- Shows the installer which wire colour goes where while he loads a small plastic wire holder.
- Sticks to the holder's flat back, 10.6 mm wide and 9.5 mm long, with corners rounded at 0.4 mm.
- Must come off cleanly by hand, perhaps with gloves on, before the holder is fitted: nothing may stay on that face.
- Needs space for two wiring schemes in print.
- Used once, indoors; 300,000 a year.

The holder's back is too small for readable print, so the label is a strip that runs out beyond it. It is polyester film, 0.1 mm thick, which peels off in one piece where paper could tear.

The strip is 9.3 mm wide, so it lies 0.1 mm inside each edge of the 9.5 mm face. It is 40.3 mm long. About 10 mm sticks to the holder, and the remaining 30 mm carries print and gives the fingers a tail to pull. The glue must be a removable grade, as a permanent one could stay on the holder's face, and it covers only those 10 mm, so that the tail doesn't stick to gloves or wires.

The outline is a plain rectangle, cut on a steel-rule die.

CAD program (CadQuery, mm):

```python
"""Label."""

import cadquery as cq

LABEL_W, LABEL_L, LABEL_T = 9.3, 40.3, 0.1  # drawn flat

result = cq.Workplane("XY").box(LABEL_W, LABEL_L, LABEL_T, centered=(True, False, False))
```
